On a multirotor drone, 16 mm carbon arm tubes are gripped between two flat plates whose inner faces lie 12 mm above and below the tube's axis. Design the half that fills the space on one side of the axis; the opposing half stops 0.25 mm short of the axis, and two M3 bolts, 11 mm to either side of it, pass through plates and halves into threads in the opposing half. The tube may not be drilled, a gust can press it against one grip with 180 N, and we need 420 halves a year for dry outdoor use.

The tube has to be held by squeeze alone, so this half must never meet the other one. It also stops 0.25 mm short of the axis, which leaves a 0.5 mm split for the bolts to pull on.

I mill it from 6061 and anodise it. The profile is 29 mm wide with a half-round seat of 8 mm radius and 4 mm of metal over its crown. Along the tube it is 6 mm long, so 180 N over 16 x 6 mm presses on the carbon with only 1.9 MPa. The bolts squeeze far harder than the gust: at 0.5 N m each pulls with about 0.8 kN, and the two press on the carbon with 17 MPa. So they are tightened to a set torque, first tried on an offcut of the tube, and never until the split shuts.

The bolt holes are 3.4 mm and plain, because the thread is in the opposing half. They leave 1.3 mm of metal toward the tube and 1.3 mm at each flat face, which is what sets the 6 mm. The top is flat and sits against the plate. The profile's outer corners are rounded to 0.8 mm.

The model, in FreeCAD:

```python
"""Tube clamp."""

import FreeCAD as App
import Part
from FreeCAD import Vector

M3_HOLE = 3.4
ARM_D = 16
CLAMP_W, CLAMP_H, CLAMP_T = 29, 24, 6  # a pair of halves
CLAMP_SPLIT = 0.5  # stays open, so that the bolts squeeze the tube
CLAMP_BOLTS = 22

clamp = Part.makeBox(CLAMP_T, CLAMP_W, (CLAMP_H - CLAMP_SPLIT) / 2,
                     Vector(-CLAMP_T / 2, -CLAMP_W / 2, CLAMP_SPLIT / 2))
clamp = clamp.makeFillet(0.8, [e for e in clamp.Edges if e.BoundBox.XLength > CLAMP_T / 2])
clamp = clamp.cut(Part.makeCylinder(ARM_D / 2, CLAMP_T + 2, Vector(-CLAMP_T / 2 - 1, 0, 0), Vector(1, 0, 0)))
for y in (-CLAMP_BOLTS / 2, CLAMP_BOLTS / 2):
    clamp = clamp.cut(Part.makeCylinder(M3_HOLE / 2, CLAMP_H / 2 + 1, Vector(0, y, 0)))

result = clamp
Part.show(result)
```
